A cover is wanted for the cradle of a wafer-cassette handler, to keep debris off the joints below. With the cradle tilted out, the cassette slides in over the cover's front edge, so that edge must lead it in.

Places are (X, Y) in mm, X from the middle, Y forward from the tilt axis.

- Below: cradle and deck form one flat face up to Y 266. The cassette's seat, 122 wide and with its corners cut off 6 mm at 45°, rises 2 mm from it between Y 136 and 266, and must stay the higher surface.
- Above: posts, brackets and rails stand on the cover, located through it by 4 mm dowels at (±95, 66.5), M4 screws at (±126.5, 22), (±126.5, 66.5) and (±126.5, 111), and M3 screws at (±117, 160) and (±120, 240).
- Nothing may pass Y 299.

A hand may lean on the front edge with 75 N. Wiped with isopropanol, used at 1e-5 mbar, 150 a year.

A flat cover with one lead-in edge suits sheet metal: 304 stainless, 1.5 mm thick, cut by laser, bent once and electropolished so that it wipes clean. At 1.5 thick it leaves the seat standing 0.5 proud.

The front lip turns down 30° and drops 14 mm, so an arriving cassette rides up onto the tray and does not meet an edge. Its corners are cut off at 45° and rounded.

The window is 124 wide and clears the seat by 1 mm at the sides and rear. It runs on through the bend, which leaves no narrow strip between window and bend; only the two side strips are bent.

Each strip is 73.5 wide. With a hand on the lip's edge, 31 in front of the deck, one strip alone sees 75 × 31 / 27.6 = 84 MPa, well below yield.

The holes are coarse, 5 mm for dowels and M4 screws and 4 mm for M3, because the tray locates nothing.

CAD program (FreeCAD, mm):

```python
"""Tray. Cover sheet with a window for the seat and a lip turned down as a lead-in; z = 0 at its underside."""

import FreeCAD as App
import Part
from FreeCAD import Vector

EDGE = 0.5
DECK_FRONT = 266
SEAT_REAR = 136
TRAY_T, TRAY_X, TRAY_REAR, TRAY_BEND_Y, TRAY_BEND_R = 1.5, 135.5, 12, 271.5, 2
TRAY_LIP, TRAY_LIP_ANGLE, TRAY_LIP_CHAMFER, TRAY_LIP_R = 27.5, 30, 22, 6
WINDOW_W, WINDOW_FRONT, WINDOW_R = 124, 274.5, 10
TRAY_HOLE = {3: 4, 4: 5}  # coarse, for the laser
RAIL_SCREWS = [(117, 160), (120, 240)]
POST_DOWEL = (95, 66.5)
FOOT_SCREWS = [(126.5, y) for y in (22, 66.5, 111)]
SIDES = (-1, 1)  # left, right
X = Vector(1, 0, 0)


def upright(solid):
    """The edges parallel to z."""
    return [e for e in solid.Edges if abs(e.tangentAt(e.FirstParameter).z) > 0.99]


def symmetric(*corners):
    """The corners of one half, then those of the other."""
    return [*corners, *[(-x, y) for x, y in reversed(corners)]]


def span(u, v, w, radius=0):
    """A block from u[0] to u[1], from v[0] to v[1] and from w[0] to w[1], its upright edges rounded."""
    block = Part.makeBox(u[1] - u[0], v[1] - v[0], w[1] - w[0], Vector(u[0], v[0], w[0]))
    return block.makeFillet(radius, upright(block)) if radius else block


bend = Vector(0, TRAY_BEND_Y, -TRAY_BEND_R)
on_lip = App.Placement(bend, App.Rotation(X, -TRAY_LIP_ANGLE)) * App.Placement(Vector(0, 0, TRAY_BEND_R), App.Rotation())
across = (-WINDOW_W / 2, WINDOW_W / 2)

deck = span((-TRAY_X, TRAY_X), (TRAY_REAR, TRAY_BEND_Y), (0, TRAY_T))
section = [(-TRAY_X, 0), (-TRAY_X, TRAY_T), (TRAY_X, TRAY_T), (TRAY_X, 0), (-TRAY_X, 0)]
section = Part.Face(Part.makePolygon([Vector(x, TRAY_BEND_Y, z) for x, z in section]))
curve = section.revolve(bend, -X, TRAY_LIP_ANGLE)

corners = symmetric((TRAY_X, 0), (TRAY_X, TRAY_LIP - TRAY_LIP_CHAMFER), (TRAY_X - TRAY_LIP_CHAMFER, TRAY_LIP))
outline = Part.makePolygon([Vector(x, y, 0) for x, y in corners + corners[:1]])
lip = Part.Face(outline).extrude(Vector(0, 0, TRAY_T))
lip = lip.makeFillet(TRAY_LIP_R, [e for e in upright(lip) if e.CenterOfMass.y > 1])
lip = lip.transformed(on_lip.toMatrix())
tray = deck.fuse(curve).fuse(lip).removeSplitter()

# the window runs out through the bend
tray = tray.cut(span(across, (SEAT_REAR - 1, DECK_FRONT), (-1, TRAY_T + 1), WINDOW_R))
on_bend = App.Placement(Vector(0, WINDOW_FRONT, -EDGE), App.Rotation(X, -TRAY_LIP_ANGLE / 2))
window = span(across, (-4 * WINDOW_R, 0), (-15, 15), WINDOW_R)
tray = tray.cut(window.transformed(on_bend.toMatrix()))

for screw, places in ((4, [*FOOT_SCREWS, POST_DOWEL]), (3, RAIL_SCREWS)):
    for s in SIDES:
        for x, y in places:
            tray = tray.cut(Part.makeCylinder(TRAY_HOLE[screw] / 2, TRAY_T + 2, Vector(s * x, y, -1)))

result = tray.removeSplitter()
Part.show(result)
```
